Fender tubes and lashing lugs are welded to the outside of a spherical pressure hull. Something must spread their load before it reaches the shell.

- The shell is 16 mm thick, with an outside radius of 800 mm.
- A fender tube meets it obliquely, 53° off the normal. Its footprint is 137 mm long, level, and 83 mm high, its centre up to 11 mm to one side of the part's middle.
- In other places a lug stands on it instead, with a foot 60 mm high and 20 mm wide, centred 30 mm below the middle.
- Beside the fender tube, the foot of a steel cone is welded to the shell. It comes within 6 mm of one lower corner of the part.
- The tube pushes with up to 20 kN along its axis.
- It lives in sea water, painted, down to 500 m, where the sea presses with 5 MPa.
- Eight a year, all alike.

A plate 240 mm long, 144 mm wide and 8 mm thick leaves about 40 mm or more beyond the tube's footprint at each end and 30 mm above and below. The lug's foot ends 12 mm inside the lower edge.

Its rim gives some 650 mm of weld, nearly twice the length round the tube itself. The 16 kN that acts along the shell then comes to 25 N per millimetre. Corners of 70 mm radius let that weld run on without a sharp turn. They also keep the pad just over 5 mm off the cone. Corners of 45 mm would leave less than 0.5 mm, and over about 45 mm of the rim the gap would be too narrow for a fillet weld. The notch is 11 mm deep down to the shell, and no weld would reach the bottom. Even 5 mm has no room for two separate welds, so the cone's designer is asked to leave some 50 mm of its own weld open there until the pad lies in place. A few runs then fill the notch from the shell up and join both to it.

The pad is laser cut from S355 plate and rolled. Mild steel would be enough for the fender's push, but not for the sea at depth. Rolling bends it one way only, to 800 mm, while the hull curves both ways. Over half the width the sphere falls away by 72² / 1,600 = 3.2 mm, which the edge weld fills. Pressing a true dish for eight pieces a year would need a tool of its own.

The weld shuts in a dry gap behind the pad, which touches the hull only along its level middle line. At 500 m the sea bends each 72 mm half with up to 5 × 72² / 8 = 3,240 N mm per millimetre of length. In 8 mm plate that is 304 MPa. Mild steel yields at 235, so the pad is of S355, which yields at 355 MPa. The sea also puts some 135 N per millimetre on the long welds, which is 27 MPa in a 5 mm throat.

The part in build123d (millimetres):

```python
"""Guard pad."""

from math import degrees
from types import SimpleNamespace as Sizes
from build123d import *

HULL_R = 800
GUARD_PAD = Sizes(length=240, width=144, thick=8, corner=70, bearing=52)  # S355 plate; the corners leave room for the weld beside the cone


def rolled(r, thick, width, arc):
    """A strip rolled to inside radius r about the y axis, its middle on +z."""
    with BuildSketch(Plane.YZ.rotated((0, -arc / 2, 0))) as section:
        with Locations((0, r + thick / 2)):
            Rectangle(width, thick)
    revolve(section.sketch, Axis.Y, arc)


with BuildPart() as part:
    rolled(HULL_R, GUARD_PAD.thick, GUARD_PAD.width, degrees(GUARD_PAD.length / HULL_R))
    fillet(part.edges().filter_by(lambda e: abs(e.length - GUARD_PAD.thick) < 0.01), GUARD_PAD.corner)

result = part.part
```
